- Ties together the two tines and the two levers of one grapple jaw on a model excavator, and carries the closing force from levers to tines.
- Datum: the middle of the jaw; z along the bar. The jaw's pivot lies parallel, 8.85 mm away.
- Levers: 2 mm thick, from z = ±7 to ±9, with 5.8 mm holes.
- Tines: 3 mm thick, from z = ±23.5 to ±26.5, with 5 mm holes. They must stay square and exactly 47 mm apart inside.
- Washers and M3 screws hold the tines from outside.
- Closing moment: 3.6 N m for the jaw. A log may lie against one tine only.
- Mud, blows.
- 300 a year.

One log against one tine is the case to survive. The 3.6 N m at 8.85 mm is 408 N, and it acts 17 mm outside the nearest lever: 6.9 N m on a 5.8 mm bar, or about 357 MPa. Mild steel would bend. I use 42CrMo4, bought quenched and tempered to 600 MPa or more, so nothing is hardened afterwards.

The bar is cut from 6 mm stock, turned at both ends and ground. Its middle is 5.83 mm, a press fit in the levers, which slide on over the thinner ends.

The ends step down to 5.03 mm for the tines. The shoulders, 47 mm apart, set the tines' distance and keep them square without a fixture. Ends flush with the tines' outer faces, at 53 mm, would seat the washers on the bar and leave only the press fit to hold the tines there. So each end stops 0.3 mm short, 52.4 mm over all, and the washers clamp tine against shoulder even where the sheet is a little thin. An M3 thread 6.3 mm deep in each end leaves 1 mm of wall in the spigot, which carries little bending.

The model, in FreeCAD:

```python
"""Cross bar."""

import FreeCAD as App
import Part
from FreeCAD import Vector

PITCH = {1.6: 0.35, 2: 0.4, 2.5: 0.45, 3: 0.5, 4: 0.7, 5: 0.8, 6: 1.0, 8: 1.25}
CORE = {1.6: 1.25, 2: 1.6, 2.5: 2.05, 3: 2.5, 4: 3.3, 5: 4.2, 6: 5.0, 8: 6.8}
DRILL_POINT = 0.3  # depth of a 118 degree point in diameters
LEAD_IN = 0.3
Z = Vector(0, 0, 1)
PIN_D = 5
TINE_T = 3
TINE_Z = 23.5
CROSS_BAR_D = 5.8


def turned(profile):
    """Revolves a half section (radius, z) about the z axis."""
    points = [Vector(x, 0, z) for x, z in profile]
    face = Part.Face(Part.makePolygon(points + points[:1]))
    return face.revolve(Vector(0, 0, 0), Z, 360)


def tap(m, depth):
    """A blind thread down from the origin, its core hole two pitches deeper."""
    end = depth + 2 * PITCH[m]
    return turned([(0, -end - DRILL_POINT * CORE[m]), (CORE[m] / 2, -end), (CORE[m] / 2, -depth), (m / 2, -depth), (m / 2, 0), (0, 0)])


r, spigot, end = (CROSS_BAR_D + 0.03) / 2, (PIN_D + 0.03) / 2, TINE_Z + TINE_T - 0.3  # short of the tines' outer faces, so that the washers clamp the tines
half = [(r, TINE_Z - 0.5), (r - 0.1, TINE_Z), (spigot, TINE_Z), (spigot, end - LEAD_IN), (spigot - LEAD_IN, end), (0, end)]
bar = turned([*[(x, -z) for x, z in half[::-1]], *half])
thread = tap(3, 6.3).translated(Vector(0, 0, end))
bar = bar.cut(thread)
bar = bar.cut(thread.rotated(Vector(0, 0, 0), Vector(1, 0, 0), 180))

result = bar
Part.show(result)
```
